The lower end of a brace's calf cuff is too wide for the leg and hard against the skin; this part deals with both. One goes in each half of the cuff, 40 a year.

With x measured down the calf from the knee axis, the bore is 124 mm in diameter and straight from x 217 to the rim at 243. The halves meet at front and rear, and stand about 5 mm apart when worn. At each seam a tongue of the inner half, 15 wide, 16 high and centred on x 232, slides into a pocket in the outer half's wall that is open toward the leg, and a window through both halves reaches down to x 221. The leg is 350 mm round here. In one half, a potted sensor lies flush in the wall, in a pocket 21.6 long and 16.6 wide centred on x 230, and must be covered. The straps press the leg inward, and it will get sweaty, so the part should be easy to replace.

The thickness follows from the girth. Two halves standing 5 apart add 10 mm, which leaves 340 for the foam's inside: 340 / 2π = 54 mm radius. The bore's radius is 62, so the foam is 8 thick.

It is 24 wide and centred on x 230. That keeps it on the straight part of the bore, 1 mm inside each end, and covers the sensor's pocket by 1.2 at both ends. Only beside the seams does it overhang the windows, by up to 3.

It spans 176 degrees rather than 180. The 2 degrees left at each seam, about 2 mm, keep foam from being caught when the halves close.

Foam sheet with an adhesive back, laser-cut as a plain strip, bends into the bore by hand and peels out when it is worn. With adhesive all over its back, its ends would be sticky across the pockets, where the tongues pass as little as 0.2 mm behind them: they could stick, and pull the foam loose when the brace is opened. So the backing paper stays on the last 20 mm at each end, which covers pockets and windows; the other 150 mm hold the strip. The laser scores the paper across, 20 mm from each end, so that only the middle piece is peeled off. The paper is too thin to matter to the fit, and the model draws only the foam. The same strip fits both halves.

The part in CadQuery (millimetres):

```python
"""Ankle liner, drawn bent as it lies in the cuff. The x axis is the bore's axis, and x = 0 here is x 230 from the knee axis."""

import math

import cadquery as cq

WALL = 5
CALF_R = 67
LINER_W = 24
LINER_ARC = 176
ANKLE_LINER_T = 8
# Only the foam is drawn; the backing paper stays on the last 20 at each end, clear of the tongues
thickness = ANKLE_LINER_T
width = LINER_W

outer_r = CALF_R - WALL
inner_r = outer_r - thickness
end_y = math.sin(math.radians(LINER_ARC / 2))
end_z = math.cos(math.radians(LINER_ARC / 2))

result = (
    cq.Workplane("YZ")
    .moveTo(inner_r * end_y, inner_r * end_z)
    .threePointArc((0, inner_r), (-inner_r * end_y, inner_r * end_z))
    .lineTo(-outer_r * end_y, outer_r * end_z)
    .threePointArc((0, outer_r), (outer_r * end_y, outer_r * end_z))
    .close()
    .extrude(width / 2, both=True)
)
```
